The end of an actuator's hollow push rod has to be shut against water, close to where a pivot pin crosses it.

Take the rod's tip as datum. The aluminium rod is 20 mm outside and is bored 13.5 mm for a depth of 22 mm, down to a shoulder where the bore drops to 13 mm. A 7.8 mm pivot pin crosses it 9 mm from the tip, through 8 mm holes in the wall. The rod's wall is to carry the whole pin load, 3000 N and 4400 N in a jam; the plug must take none of it. Assembly can't set the plug's angle to better than a few degrees. Outdoors, -20 to +65 °C. 20,000 a year.

I make a plain steel plug, 13.55 mm in diameter and 22 mm long, pressed in by a flat punch, wider than the bore, until the punch meets the rod's tip. That sets its depth without a gauge. The shoulder can't: it is only 0.25 mm wide, and the plug's 0.5 mm chamfer would slip past its edge and let the plug in over 0.2 mm too deep, which costs the pin more than a third of its room. The 0.05 mm of grip loses under 0.01 mm at 65 °C, when the aluminium grows more than the steel. A plastic plug would creep loose.

The cross hole is 9 mm, centred 9 mm from the outer end. The pin therefore has 0.6 mm of room on each side and never loads the plug, even if the plug goes in about 5° askew. Behind the hole 8.5 mm of solid plug remains to shut the bore.

Free-cutting bar suits a turned and drilled part, and zinc plating protects it where the pin hole lets in rain. Both ends have 0.5 mm chamfers. The hole lies nearer the outer end, so the plug must go in the right way round.

The model, in CadQuery:

```python
"""Rod plug. Shuts the rod. The pin bears in the rod's wall alone; the plug is pressed in flush with the rod's tip, and its wider hole allows 5 degrees of twist.

Z = 0 is the plug's inner end; its outer end, at the rod's tip, is at Z = 22.
"""

import cadquery as cq

ROD_D = 20
ROD_HOLE_FROM_TIP = 9
PLUG_D, PLUG_L, PLUG_GRIP, PLUG_HOLE_D = 13.5, 22, 0.05, 9

plug = (
    cq.Workplane("XY")
    .circle((PLUG_D + PLUG_GRIP) / 2)
    .extrude(PLUG_L)
    .faces("<Z or >Z")
    .edges()
    .chamfer(0.5)
)
pin_hole = (
    cq.Workplane("XZ", origin=(0, 0, PLUG_L - ROD_HOLE_FROM_TIP))
    .circle(PLUG_HOLE_D / 2)
    .extrude(ROD_D, both=True)
)

result = plug.cut(pin_hole)
```
